We need the back, roof and floor of a control cabinet on a cart's side. Datum: middle of the back's outer face; x right, y up, z toward the door.

- Door: 870 × 570. Its seal, a 15 mm band set in 5.5 mm from the outline, presses on the cabinet's front rim.
- Separate 1.5 mm side panels, outer faces at x ±435, have upright front rims 20 wide. They are welded on.
- Switchgear reaches z 139, and one switch's shaft runs on to the door. The body must end by z 190.
- M6 studs carry the switchgear from the wall: (±370, ±245).
- Roof: sounder at x −365, z 50, M4 screws 30 either side, 10 mm cable hole. Door stays pull 60 N each, on M4 screws at x ±395, z 105 and 135.
- Floor: pressed-in M4 nuts for hinges at x ±265 and ±295, 12 mm behind the front.

Dusty hall; 12 a year.

One sheet, bent four times, forms the back, roof, floor and two front rims. The only long seams left are those to the side panels, so dust has few ways in.

I use 1.5 mm DC01, which folds easily. The switchgear hangs on studs that pass through 6.6 mm holes in the back, so the sheet does not carry it.

The body is 570 high and 167 deep, which leaves 28 mm in front of the tallest unit. It is 867 wide, so the two side panels bring it to 870.

The rims turn inward by 20 mm. The seal's band ends 20.5 mm from the outline, so nearly all of it has metal behind it. At each corner the long rim is cut back, leaving 0.5 mm to the side panel's upright rim. The cut also runs 3.75 mm back into the roof and floor, to free the end of the bend. Made right across the corner, it would leave a slot of 19 × 2.25 mm open behind each upright rim, and dust would get in past the seal. So the roof and floor keep a tab there, which reaches to the back of the rim, and only a slit 0.5 mm wide parts it from the bend. The tab's outer corner is cut off by 1.5 mm to clear the bend in the side panel. Before coating, the slit, the 0.5 mm gap and the tab's edge, along the rim and round the cut-off corner, are TIG welded shut, and the rim's face is ground flush for the seal.

The holes for sounder, stays and hinge nuts are laser cut in the flat. Powder coating follows once the sides are welded on.

The model, in build123d:

```python
"""Cabinet."""

from functools import cache
from build123d import *

CLEAR = {4: 4.5, 5: 5.5, 6: 6.6, 8: 9, 10: 11, 12: 13.5, 14: 15.5, 16: 17.5, 20: 22, 30: 33}  # ISO 273 clearance holes
CABINET_L = 870
CABINET_H = 570
CABINET_DEEP = 167
SHEET_T, CABINET_RIM = 1.5, 20
CABINET_BOLT = (470, 245)
PANEL_STUD = (370, CABINET_BOLT[1])
HINGE_X = 280
HINGE_HOLE = (15, 11)
CLINCH_HOLE = 5.4
HINGE_Z = CABINET_DEEP - 1
STRUT_X = 395
STRUT_FOOT = 28
STRUT_SCREW = 15
STRUT_TOP = (CABINET_H / 2 - SHEET_T - STRUT_FOOT, 120)
SOUNDER_X, SOUNDER_OUT, SOUNDER_SCREW, SOUNDER_HOLE = -365, 50, 30, 10
TOP = (Align.CENTER, Align.CENTER, Align.MAX)


def both(*values):
    return [sign * v for v in values for sign in (1, -1)]


def corners(x, y, at=(0, 0)):
    return [(at[0] + a, at[1] + b) for a in both(x) for b in both(y)]


def blind(d, depth, places):
    """Blind holes in the open part; each runs down the z axis of its place."""
    with Locations(*places):
        Cylinder(d / 2, depth, align=TOP, mode=Mode.SUBTRACT)


def beside(points, gap):
    """The polyline that runs gap to the left of another."""
    ways = [(Vector(b) - Vector(a)).normalized() for a, b in zip(points, points[1:])]
    lefts = [Vector(-w.Y, w.X) for w in ways]
    return [tuple(Vector(p) + (a + b) * (gap / (1 + a.dot(b))))[:2] for p, a, b in zip(points, [lefts[0], *lefts], [*lefts, lefts[-1]])]


def folded(points, t, radii, plane=Plane.XZ):
    """Section of bent sheet that lies to the left of points; radii: the inside radius of each bend."""
    other = beside(points, t)
    left = [(Vector(b) - Vector(a)).cross(Vector(c) - Vector(b)).Z > 0 for a, b, c in zip(points, points[1:], points[2:])]
    with BuildSketch(plane) as section:
        with BuildLine():
            FilletPolyline(*points, radius=[r + t * turn for r, turn in zip(radii, left)])
            FilletPolyline(*other, radius=[r + t * (not turn) for r, turn in zip(radii, left)])
            Line(points[0], other[0])
            Line(points[-1], other[-1])
        make_face()
    return section.sketch


def pan_points(width, depth, t, rim):
    """Floor, two walls and their rims, which turn inward if rim is positive."""
    wall = [(width / 2, 0), (width / 2, depth - t * (rim < 0))] + [(width / 2 - rim, depth - t * (rim < 0))] * bool(rim)
    return [(-x, y) for x, y in reversed(wall)] + wall


def pan_section(width, depth, t, rim, plane):
    points = pan_points(width, depth, t, rim)
    return folded(points, t, [t] * (len(points) - 2), plane)


HINGE_SCREW_X = [x + step for x in both(HINGE_X) for step in both(HINGE_HOLE[0])]
ROOF_SCREWS = corners(STRUT_X, STRUT_SCREW, (0, STRUT_TOP[1]))
RIM_L, RIM_RELIEF = CABINET_L - 2 * CABINET_RIM - 1, 2.5 * SHEET_T  # the long rims end short of the upright ones


@cache
def make_cabinet():
    """Back, roof and floor. Origin: the middle of its back."""
    with BuildPart() as box:
        extrude(pan_section(CABINET_H, CABINET_DEEP, SHEET_T, CABINET_RIM, Plane.YZ), amount=CABINET_L / 2 - SHEET_T, both=True)
        with Locations(*[(x, 0, CABINET_DEEP) for x in both(CABINET_L / 2)]):
            Box(CABINET_L - RIM_L, CABINET_H, RIM_RELIEF, align=TOP, mode=Mode.SUBTRACT)
        with Locations(*[(*p, CABINET_DEEP - SHEET_T) for p in corners((CABINET_L - CABINET_RIM - SHEET_T) / 2, (CABINET_H - SHEET_T) / 2)]):
            Box(CABINET_RIM - SHEET_T, SHEET_T, RIM_RELIEF - SHEET_T, align=TOP)  # tabs that close the roof and floor behind the upright rims
        ends = box.edges().filter_by(Axis.Y).group_by(Axis.X)
        chamfer(ends[0].group_by(Axis.Z)[-1] + ends[-1].group_by(Axis.Z)[-1], SHEET_T)  # the tabs clear the bends of the side panels
        blind(CLEAR[6], SHEET_T, [Pos(*p, SHEET_T) for p in corners(*PANEL_STUD)])
        roof = Pos(SOUNDER_X, CABINET_H / 2, SOUNDER_OUT) * Rot(-90, 0, 0)
        blind(CLEAR[4], SHEET_T, [roof * Pos(x, 0, 0) for x in both(SOUNDER_SCREW)])
        blind(SOUNDER_HOLE, SHEET_T, [roof])
        blind(CLEAR[4], SHEET_T, [Pos(x, CABINET_H / 2, z) * Rot(-90, 0, 0) for x, z in ROOF_SCREWS])
        blind(CLINCH_HOLE, SHEET_T, [Pos(x, -CABINET_H / 2, HINGE_Z - HINGE_HOLE[1]) * Rot(90, 0, 0) for x in HINGE_SCREW_X])
    return box.part


result = make_cabinet()
```
